- Body of a robot joint. Datum: where the joint's axis z (toward the cover) meets the side link's axis x.
- Gear: 110 mm across, seated at z −24, twelve M4 on a 102 mm circle; open end at z −61.4.
- Shaft bearing 37 × 7 and seal 32 × 4, behind the gear.
- Stator: 85 mm across, z −9 to 7; it needs cooling.
- At z 7: four M3 posts on a 100 mm circle, 45° off x; two M2 guard screws at radius 50.3, 105° and 285°.
- Brake pin 6 × 24, down from z 13.5, stroke 3, over a 3.6 mm spring, at radius 48, opposite x.
- Link: clamp rim 93 mm, neck 88, face at x 69.4, for 19 V-teeth and, toward +z, one 6 mm wide, 3.5 high. Sealing band 116 mm across, edge at x 62.4; another like it seals the turning joint on the open end's face, at z −61.4.
- Cover face: 23° slope, rising toward x, through z 39.8.
- A 9.6 mm square plug passes from link to cover end.
- 250 Nm peak; splashes; 9,000 a year.

Two crossing axes, many seats and 9,000 a year call for a die casting in A380. It has 1° of draft and 0.5 mm of stock at the seats, is turned on both axes and then powder coated, with the turned faces, bores and threads masked.

A 4 mm web between gear and motor carries the shaft bearing. The gear, bearing and seal bores all open toward the output end, so they can be turned in one setting. The wall round the gear is 3 mm, and 2.5 mm behind the link's port. At 250 Nm each gear screw takes 250/0.051/12 = 410 N, in holes 9.2 mm deep.

The stator sits in a sleeve with a 0.05 mm glue line. Blocks for the screws, posts and pin join the sleeve to the barrel and lead its heat outward.

Behind the link's port the barrel's wall runs on, tied to the port by six ribs. Only a window 14 mm wide and 46 mm long is left open, which passes the plug. A 7 mm slot in the rim takes the wide tooth.

CAD program (FreeCAD, mm):

```python
"""Large housing."""

import FreeCAD as App
import Part
from FreeCAD import Vector
from math import cos, dist, radians, sin, tan


class LARGE:
    r, end, gap, port, crotch, rim = 58, -61.4, 14, 62.4, 2.5, 38.5
    post_r, posts = 50, (45, 135, 225, 315)
    inner_r, web, web_t, hub_r, deck, block_w, window = 55.2, -24, 4, 22, 7, 8, (14, -9, 37)  # housing
    gear_r, ring_len = 55, 22  # size 25 strain wave gear
    bolt, bolt_angles, gear_bolt_r, gear_bolt_len, flange_bolt_r = 4, range(15, 360, 30), 51, 30, 37.5
    stator_r, stack = 42.5, 16  # frameless motor
    journal_r, bearing_r, bearing_w, seal_r, seal_w = 12.5, 18.5, 7, 16, 4
    brake_angle, brake_r = 180, 48
    riser_r = 50
    guard_r, guard_screws = 46.7, (105, 285)

    class pin:
        d, length = 6, 24


RIM_SLOPE = 23
CAP_LAP = 1.2
DRAFT, STOCK = 1, 0.5  # die castings: degrees, and machining stock
DRILL_POINT = 118
LEAD, BARREL_EDGE = 0.4, 0.4  # lead-in chamfer, and the turned edge of each barrel beside its band
BOND = 0.05
SEAT_FIT = 0.005
WHEEL_T = 1.5


class GUARD:
    screw_out, screw, tap = 3.6, 2, 5


WHEEL_RISE = 7
POST_STUD = 6


class PIN:  # brake pins; the guide rises above the deck
    head_h, play, stroke, guide, wall = 2.5, 0.1, 3, 3, 2


class SPRING:
    fitted, bore = 9, 4.1


j = LARGE
# heights that follow from the stack
j.floor = j.web + j.web_t
j.seat_depth = j.bearing_w + j.seal_w + 0.5
j.hub_top = j.web + j.seat_depth + 1.2
j.stack_foot = j.deck - j.stack
j.wheel = j.deck + WHEEL_RISE
j.pin_neck = j.wheel + (WHEEL_T - PIN.head_h) / 2
j.spring_foot = j.pin_neck - j.pin.length - SPRING.fitted
j.recess_r = j.flange_bolt_r + j.bolt / 2 + 1.75


class RIM:
    bore_r, neck_r, r, tip, length = LARGE.recess_r, 44, 46.5, 2.5, LARGE.gap / 2


class TEETH:
    count, flank, depth, relief = 20, 30, 1.5, 0.2


class ODD:  # out of its slot, the tall tooth holds the rims too far apart for the clamp
    slot_w, slot_depth = 7, 3.8


def slope(degrees):
    return tan(radians(degrees))


def polar(r, degrees):
    return r * cos(radians(degrees)), r * sin(radians(degrees))


def chamfered(points):
    """A closed outline's corners; a third number on a corner is its chamfer."""
    result = []
    for before, (r, z, *size), after in zip(points[-1:] + points, points, points[1:] + points[:1]):
        if not size:
            result.append((r, z))
            continue
        for other in (before, after):
            share = size[0] / dist((r, z), other[:2])
            result.append((r + (other[0] - r) * share, z + (other[1] - z) * share))
    return result


def rounded_outline(points, plane):
    """A closed outline; a third number on a corner is its radius."""
    corners = []
    for before, (x, y, *radius), after in zip(points[-1:] + points, points, points[1:] + points[:1]):
        corner = Vector(x, y, 0)
        if not radius:
            corners.append([plane.multVec(corner)])
            continue
        a = (Vector(before[0], before[1], 0) - corner).normalize()
        b = (Vector(after[0], after[1], 0) - corner).normalize()
        half = a.getAngle(b) / 2
        reach = radius[0] / tan(half)
        middle = corner + (a + b).normalize() * (radius[0] / sin(half) - radius[0])
        corners.append([plane.multVec(p) for p in (corner + a * reach, middle, corner + b * reach)])
    edges = []
    for corner, following in zip(corners, corners[1:] + corners[:1]):
        if len(corner) == 3:
            edges.append(Part.Arc(*corner).toShape())
        edges.append(Part.LineSegment(corner[-1], following[0]).toShape())
    return Part.Wire(edges)


def turn(points, plane=App.Placement()):
    """Radius and height about the plane's normal, revolved."""
    upright = plane * App.Placement(Vector(0, 0, 0), App.Rotation(Vector(1, 0, 0), 90))
    face = Part.Face(rounded_outline(points, upright))
    return face.revolve(plane.Base, plane.Rotation.multVec(Vector(0, 0, 1)), 360)


def oblong(x0, x1, width, radius=None):
    return [(x, y, radius) if radius else (x, y) for x, y in ((x0, -width / 2), (x1, -width / 2), (x1, width / 2), (x0, width / 2))]


def spun(angle, z=0):
    """A level plane whose x points along the angle."""
    return App.Placement(Vector(0, 0, z), App.Rotation(Vector(0, 0, 1), angle))


def facing_port(x):
    """A plane across the port, its x toward the cap."""
    return App.Placement(Vector(x, 0, 0), App.Rotation(Vector(0, 0, 1), Vector(0, -1, 0), Vector(1, 0, 0)))


def drill(mouths, d, depth, way=-1):
    """Holes from each mouth, up or down."""
    return [Part.makeCylinder(d / 2, depth, mouth, Vector(0, 0, way)) for mouth in mouths]


def bolt_circle(r, angles, z):
    return [Vector(*polar(r, a), z) for a in angles]


def evenly(count, first=0):
    return [first + k * 360 / count for k in range(count)]


def rim_outline(face, way):
    """A clamp rim from its neck to its face, which looks along way; its back slopes at 30 degrees."""
    back = RIM.tip + (RIM.r - RIM.neck_r) * slope(TEETH.flank)
    return [(RIM.neck_r, face - way * RIM.length), (RIM.neck_r, face - way * back), (RIM.r, face - way * RIM.tip), (RIM.r, face)]


def tooth_half_width(height):
    return (TEETH.depth - height) / slope(TEETH.flank)


def hollows(face):
    """V-shaped hollows in the rim's face; the place at the top is left for the odd one."""
    inner, length = RIM.bore_r - 2, RIM.r - RIM.bore_r + 3
    low = tooth_half_width(-TEETH.relief)
    corners = [Vector(face + TEETH.relief, -low, inner), Vector(face + TEETH.relief, low, inner), Vector(face - TEETH.depth, 0, inner)]
    tooth = Part.Face(Part.makePolygon(corners + corners[:1])).extrude(Vector(0, 0, length))
    teeth = [tooth.rotated(Vector(0, 0, 0), Vector(1, 0, 0), angle) for angle in evenly(TEETH.count)[1:]]
    slot = Part.makeBox(ODD.slot_depth, ODD.slot_w, length, Vector(face - ODD.slot_depth, -ODD.slot_w / 2, inner))
    return teeth + [slot]


def housing_skin(j):
    """Barrel and port of one diameter, joined by a blend that is tight in the crotches and fades out at the sides."""
    rails = []
    for angle in evenly(72, 90):
        c, s = polar(1, angle)
        wrap = radians(88) * c * (0.72 + 0.28 * c * c)
        on_barrel = Vector(j.r * cos(wrap), j.r * sin(wrap), (j.r + j.crotch) * s * (1 + 0.27 * c * c))
        corner = Vector(j.r * (1 - c * sin(wrap)) / cos(wrap), j.r * c, j.r * s)
        rails.append((on_barrel, corner, Vector(j.r + j.crotch, j.r * c, j.r * s)))
    loops = []
    for t in (0, 0.25, 0.5, 0.75, 1):
        curve = Part.BSplineCurve()
        curve.interpolate(Points=[a * (1 - t) ** 2 + b * (2 * t * (1 - t)) + c * (t * t) for a, b, c in rails],
                          PeriodicFlag=True, Parameters=[float(k) for k in range(73)])
        loops.append(Part.Wire([curve.toShape()]))
    blend = Part.makeLoft(loops, False, False, False, 8).Faces[0]
    mouth, root = sorted([e for e in blend.Edges if len(e.Vertexes) == 1], key=lambda e: e.Length)

    # Drawn downward, the barrel has its seam opposite the port
    barrel = Part.makeCylinder(j.r, 3 * j.r, Vector(0, 0, j.end + 3 * j.r), Vector(0, 0, -1))
    side, *ends = barrel.Faces
    side.cutHoles([Part.Wire([root])])
    port = Part.Face(Part.Wire([mouth])).extrude(Vector(j.port - j.r - j.crotch, 0, 0))
    port_faces = sorted(port.Faces, key=lambda f: f.CenterOfMass.x)[1:]

    skin = Part.Compound([side, blend, *port_faces, *ends])
    skin.fix(1e-7, 1e-7, 1e-7)
    skin.sewShape()
    solid = Part.Solid(skin.Shells[0])

    # The barrel's sloping face
    slant = App.Placement(Vector(0, 0, j.rim), App.Rotation(Vector(0, 1, 0), -RIM_SLOPE))
    above = Part.makeBox(4 * j.r, 4 * j.r, 3 * j.r, Vector(-2 * j.r, -2 * j.r, CAP_LAP))
    return solid.cut(above.transformed(slant.toMatrix()))


def motor_core(j):
    """The room behind the web, round the stator's sleeve and the blocks for screws, posts, guard and brake pin"""
    high, lean = j.rim + CAP_LAP + j.r * slope(RIM_SLOPE), (j.deck - j.floor) * slope(DRAFT)
    sleeve_in, sleeve_out = j.stator_r - STOCK, j.stator_r + 3
    blocks = {a: (j.web + 3.5 * j.bolt, j.block_w) for a in j.bolt_angles}
    blocks.update({a: (j.deck, j.block_w) for a in (*j.posts, *j.guard_screws)})
    blocks[j.brake_angle] = (j.deck + PIN.guide, j.pin.d + 2 * PIN.wall)
    core = turn([(0, j.hub_top), (j.hub_r, j.hub_top, 1), (j.hub_r + lean, j.floor, 1), (sleeve_in - lean, j.floor, 1),
                 (sleeve_in, j.deck), (sleeve_out, j.deck), (sleeve_out + lean, j.floor, 1),
                 (j.inner_r - (high - j.floor) * slope(DRAFT), j.floor, 1), (j.inner_r, high), (0, high)], spun(180))
    for angle, (top, width) in blocks.items():
        spread = 2 * (top - j.web) * slope(DRAFT)
        core = core.cut(Part.makeLoft([rounded_outline(oblong(j.stator_r + 1, j.r, width + spread), spun(angle, j.web)),
                                       rounded_outline(oblong(j.stator_r + 1, j.r, width), spun(angle, top))], True, True))
    return core.removeSplitter()


def port_face(j):
    return j.port + RIM.length


def port_core(j):
    """The room in the port, down to the barrel's wall, with its ribs and a window that passes the next joint's plug"""
    face = port_face(j) + STOCK
    lean, mouth_r = face * slope(DRAFT), RIM.bore_r
    width, low, high = j.window
    core = turn([(0, 0), (mouth_r - lean, 0), (mouth_r, face), (0, face)], facing_port(0))
    core = core.fuse(turn([(RIM.r + STOCK + lean, 0), (j.r - 3.5 - lean, 0), (j.r - 3.5, face), (RIM.r + STOCK, face)], facing_port(0)))
    core = core.cut(Part.makeCylinder(j.r - 0.5, 3 * j.r, Vector(0, 0, 1.5 * j.r), Vector(0, 0, -1)))
    for angle in (50, 90, 130, 230, 270, 310):
        ribs = [facing_port(x) * spun(angle) for x in (10, j.r + 1.5)]
        core = core.cut(Part.makeLoft([rounded_outline(oblong(11, j.r, 4), ribs[0]),
                                       rounded_outline(oblong(13, j.r, 2.2), ribs[1])], True, True))
    window = Part.makeLoft([rounded_outline(oblong(low, high, width, 4), facing_port(j.riser_r)),
                            rounded_outline(oblong(low - 0.3, high + 0.3, width + 0.6, 4.3), facing_port(j.r))], True, True)
    return core.fuse(window)


def gear_bore(j):
    """Seats for the gear, the rear shaft bearing and its seal, from the output end inward"""
    return [(j.gear_r + LEAD, j.end), (j.gear_r, j.end + LEAD),
            (j.gear_r, j.web), (j.bearing_r - SEAT_FIT, j.web, LEAD), (j.bearing_r - SEAT_FIT, j.web + j.bearing_w), (j.seal_r, j.web + j.bearing_w, LEAD),
            (j.seal_r, j.web + j.seat_depth), (j.journal_r + 1, j.web + j.seat_depth), (j.journal_r + 1, j.hub_top + 1)]


def stator_bore(j):
    return [(j.stator_r + BOND + LEAD, j.deck), (j.stator_r + BOND, j.deck - LEAD), (j.stator_r + BOND, j.stack_foot)]


def pin_holes(j):
    """Mouth, and depth by diameter, of the brake pin's guide and of the spring's pocket under it"""
    top = j.deck + PIN.guide
    floors = {j.pin.d + PIN.play: j.pin_neck - j.pin.length - PIN.stroke - 1, SPRING.bore: j.spring_foot}
    return bolt_circle(j.brake_r, [j.brake_angle], top)[0], {d: top - z for d, z in floors.items()}


def guard_holes(j, z):
    return bolt_circle(j.guard_r + GUARD.screw_out, j.guard_screws, z)


housing = housing_skin(j)
housing = housing.fuse(turn([(0, j.port), *rim_outline(port_face(j), 1), (0, port_face(j))], facing_port(0)))
housing = housing.cut(motor_core(j))
housing = housing.cut(port_core(j))
housing = housing.cut(turn(chamfered([(0, j.end), *gear_bore(j), (0, j.hub_top + 1)])))
housing = housing.cut(turn([(0, j.deck), *stator_bore(j), (0, j.stack_foot)]))
housing = housing.cut(drill(bolt_circle(j.gear_bolt_r, j.bolt_angles, j.web), j.bolt, j.gear_bolt_len - j.ring_len + 1.2, 1))
housing = housing.cut(drill(bolt_circle(j.post_r, j.posts, j.deck), 3, POST_STUD + 1))  # the posts' seats are spot-faced from the gear end's datum
housing = housing.cut(drill(guard_holes(j, j.deck), GUARD.screw, GUARD.tap))
mouth, depths = pin_holes(j)
for d, depth in depths.items():
    point = d / 2 / slope(DRILL_POINT / 2) if d > SPRING.bore else 0
    housing = housing.cut(turn([(0, 0), (d / 2, 0), (d / 2, -depth), (0, -depth - point)], App.Placement(mouth, App.Rotation())))
housing = housing.cut(turn([(j.r - BARREL_EDGE - 1, j.end - 1), (j.r + 0.1, j.end - 1), (j.r + 0.1, j.end + BARREL_EDGE + 0.1)], spun(180)))
housing = housing.cut(hollows(port_face(j)))

result = housing
Part.show(result)
```
